In each side box of an air shower, a blower below this deck presses air up through it to the final filter.

- Datum: middle of the top face; x toward the outer wall, y along the box.
- The box is 217.8 mm deep inside, from front strip to outer wall, and 997.6 mm long between the posts. The deck is joined to all four.
- The filter's mounting sheet stands on the deck over the full length. Its flat foot covers x −62.9 to −42.9 and is sealed with silicone.
- A rubber sleeve brings the air from below. Its passage is 104 x 110 mm (x, y), centred at (12.9, 125), with M5 bolts 40 mm and 68 mm to each side. They are turned from below only.
- A 20 mm cable conduit passes at (−79.1, 435).
- A plug for a 12.3 mm hole closes a sampling port, which must lie on the unfiltered side, x above −42.9.
- Pressure from above: about 600 Pa.
- 800 a year.

Air is the main load: 600 Pa on 0.218 × 0.998 m is about 130 N, spread over a sheet held on four sides. DC01 of 1 mm will do, laser cut, folded and powder coated with the box.

All four rims fold down 20 mm. They stiffen the deck and give it faces to weld to the strip, wall and posts. Folded up, the end rims would stand in the way of the filter sheet's foot, which runs from end to end and needs a flat top to seal on.

The air opening is 104 x 110 mm, the same as the sleeve's passage, so no edge stands in the stream. Round it are four 6.4 mm holes for M5 clinch nuts. The nuts stay in the deck, and the sleeve can be unbolted from the blower's side alone.

The conduit's hole is 20.2 mm, close enough to weld and seal. The sampling port sits at (0.9, −250), well behind the filter sheet's foot.

CAD program (CadQuery, mm):

```python
"""Blower deck."""

import cadquery as cq

WIDTH = 1240
DEPTH = 1000
ROOM_W = 790
T_FRAME = 1.2
T_SKIN = 1
T_WALL = 0.8
CORNER_GAP = 0.15  # between the flanges of a pan
X_ROOM = ROOM_W / 2
CLINCH = {4: 5.4, 5: 6.4, 6: 8.7}
HEM = 4
X_LEDGE = X_ROOM + HEM
X_BAY, X_WALL = X_LEDGE + T_FRAME, WIDTH / 2 - T_FRAME - T_WALL  # the room inside the box
X_DECK, DECK_W, DECK_L, DECK_RIM = (X_BAY + X_WALL) / 2, X_WALL - X_BAY, DEPTH - 2 * T_FRAME, 20
CONDUIT_AT = (430, 435)
CONDUIT_D = 20
TEST_PORT_AT = (510, -250)
SENSOR_PORT = 12.3
X_FAN = 470
SCROLL_W = 104
OUTLET_Y = (70, 180)
OUTLET, OUTLET_MID = (OUTLET_Y[1] - OUTLET_Y[0], SCROLL_W), sum(OUTLET_Y) / 2
FLANGE_SCREWS = (136, 80)


def corners(size, at=(0, 0)):
    """The four corners of a rectangle."""
    return [(at[0] + i * size[0] / 2, at[1] + j * size[1] / 2) for j in (-1, 1) for i in (-1, 1)]


def pair(pitch, at=(0, 0)):
    return [(at[0] + i * pitch / 2, at[1]) for i in (-1, 1)]


def folded(across, along, rim, t):
    """A sheet with its face on z = 0 and a flange down at each end of x; the inside radius is one thickness."""
    low = (True, True, False)
    inside = (
        cq.Workplane("XY", origin=(0, 0, -rim))
        .box(across - 2 * t, along - 4 * t, rim - t, centered=low)
        .edges("|Y and >Z")
        .fillet(t)
    )
    flanges = (
        cq.Workplane("XY", origin=(0, 0, -rim))
        .pushPoints(pair(across - t))
        .box(t, along - 2 * (t + CORNER_GAP), rim - 2 * t, centered=low)
    )
    return (
        cq.Workplane("XY")
        .box(across, along - 4 * t, rim, centered=low)
        .translate((0, 0, -rim))
        .edges("|Y and >Z")
        .fillet(2 * t)
        .cut(inside)
        .union(flanges)
    )


def pan(length, width, rim, t):
    """A sheet with its face on z = 0 and four flanges down, that meet corner to corner."""
    ends = folded(width, length, rim, t).rotate((0, 0, 0), (0, 0, 1), 90)
    return folded(length, width, rim, t).union(ends)


def on_deck(*points):
    """Points of the plan, measured from the middle of a deck."""
    return [(x - X_DECK, y) for x, y in points]


OUTLET_AT = (X_FAN + SCROLL_W / 2, OUTLET_MID)
OUTLET_SCREWS = corners(FLANGE_SCREWS[::-1], OUTLET_AT)

outlet = (
    cq.Workplane("XY")
    .pushPoints(on_deck(OUTLET_AT))
    .rect(*OUTLET[::-1])
    .extrude(5, both=True)
    .edges("|Z")
    .fillet(2)
)

result = (
    pan(DECK_W, DECK_L, DECK_RIM, T_SKIN)
    .cut(outlet)
    .pushPoints(on_deck(*OUTLET_SCREWS))
    .hole(CLINCH[5])
    .pushPoints(on_deck(TEST_PORT_AT))
    .hole(SENSOR_PORT)  # pressure and aerosol are sampled here, ahead of the HEPA filter
    .pushPoints(on_deck(CONDUIT_AT))
    .hole(CONDUIT_D + 0.2)
)
```
